A cord drum in a robot hand is turned by hand on a servo's hub to tighten its cord, and must not slip back. Design the catch between them; 3,200 are needed a year. The hub is 6 mm across with two flats 4.5 mm apart. Hub and drum are of aluminium 7075-T6. Round it, in a recess of the drum 0.9 mm deep, are 30 inward saw teeth between 7.5 and 8 mm radius, each with one radial face and one slope. A washer of 8 mm diameter closes the hub's end. In service the cord can pull with 195 N at 4.1 mm radius, always in the direction that would unwind the drum. Turning the drum the other way should take only a fingertip.

The pull amounts to 195 N x 4.1 mm = 0.8 N m, or about 100 N at the teeth. No arm that yields to a fingertip can bear that, so springing and holding are separated. The pawl hangs on an arm 0.8 mm wide that runs most of the way round the core, long enough to bend softly. When the cord pulls, the pawl's heel seats on a step of the core, square to the thrust, and the load goes straight through. That thrust slants inward and passes the axis at 4.6 mm, so it is 0.8 N m / 4.6 mm, or 174 N. It wedges the tip between a tooth's radial face and the slope beside it, which bear about 160 N and 155 N if friction is left out. On the radial face that is 160 N over 0.8 x 0.5 mm, or 400 MPa; the drum's aluminium yields at about 500 MPa.

Tightening pulls on the arm, which draws the pawl inward and off the teeth. The slopes of the saw teeth push it the same way. The tip is cut 0.2 mm too far out, so that it presses when fitted.

The catch is flat, 0.8 mm thick, and keyed to the hub's flats with 0.05 mm a side. A laser cuts it whole from spring strip, with fillets at the arm's root and at the step.

The model, in FreeCAD:

```python
"""Pawl spring. A pawl on a long springy arm, keyed to the flats of the hub. Tightening pulls on the arm and draws it inward, off the teeth.
The cord's pull seats the pawl's heel on a step of the core, square to its thrust, which takes the load off the arm. Drawn free: the tip presses on the ratchet.
z = 0 is the servo's face, 9.6 mm below the floor of the drum's recess; seen from the washer, the cord turns the drum anticlockwise"""

import math
import FreeCAD as App
import Part
from FreeCAD import Vector

SPOOL_HUB = 6
SPOOL_FLATS = 4.5
RATCHET_Z = 9.6
RATCHET_ROOT = 8
PAWL_T, PAWL_CORE, PAWL_ARM, PAWL_SPOKE, PAWL_PRELOAD = 0.8, 5.2, (6.2, 7), (305, 325), 0.2
PAWL_TURN, PAWL_ROOT_R, PAWL_STEP_R, PAWL_FORK_R = 36, 0.45, 0.6, 0.2  # the pawl stands three teeth round from the flats; its fillets


def polar(r, angle):
    return Vector(r * math.cos(math.radians(angle)), r * math.sin(math.radians(angle)), RATCHET_Z)


def corners(shape, near, reach=0.3):
    """The upright edges that stand near the given points"""
    upright = [e for e in shape.Edges if e.BoundBox.ZLength > PAWL_T / 2]
    return [e for e in upright
            if any(math.hypot(e.CenterOfMass.x - p.x, e.CenterOfMass.y - p.y) < reach for p in near)]


inner, outer = PAWL_ARM
near, far = PAWL_SPOKE
at = lambda r, angle: polar(r, angle + PAWL_TURN)
fork, foot = at(inner, 19), PAWL_CORE - 0.25
heel, tip = (at(PAWL_CORE, 39.5), at(4.4, 36.5)), (at(outer, 0), at(RATCHET_ROOT + PAWL_PRELOAD, 0.2), at(7.8, 9), at(outer, 22))
notch = (at(3.5, 37), at(5.4, 43.5), at(RATCHET_ROOT, 15), at(5.6, -15))
up = Vector(0, 0, PAWL_T)

core = Part.makeCylinder(PAWL_CORE, PAWL_T, Vector(0, 0, RATCHET_Z))
core = core.cut(Part.Face(Part.makePolygon([*notch, notch[0]])).extrude(up))

outline = Part.makePolygon([fork, *heel, *tip]).Edges
outline.append(Part.Arc(tip[-1], at(outer, 180), at(outer, far)).toShape())
outline += Part.makePolygon([at(outer, far), at(foot, far), at(foot, near), at(inner, near)]).Edges
outline.append(Part.Arc(at(inner, near), at(inner, 180), fork).toShape())
arm = Part.Face(Part.Wire(outline)).extrude(up)

part = core.fuse(arm).removeSplitter()
part = part.makeFillet(PAWL_ROOT_R, corners(part, [at(inner, near), at(PAWL_CORE, near), at(PAWL_CORE, far)]))
part = part.makeFillet(PAWL_STEP_R, corners(part, notch[:1]))
part = part.makeFillet(PAWL_FORK_R, corners(part, [fork]))

flats = SPOOL_FLATS + 0.1
hub = Part.makeCylinder(SPOOL_HUB / 2 + 0.05, PAWL_T, Vector(0, 0, RATCHET_Z))
hub = hub.common(Part.makeBox(2 * SPOOL_HUB, flats, PAWL_T, Vector(-SPOOL_HUB, -flats / 2, RATCHET_Z)))

result = part.cut(hub)
Part.show(result)
```
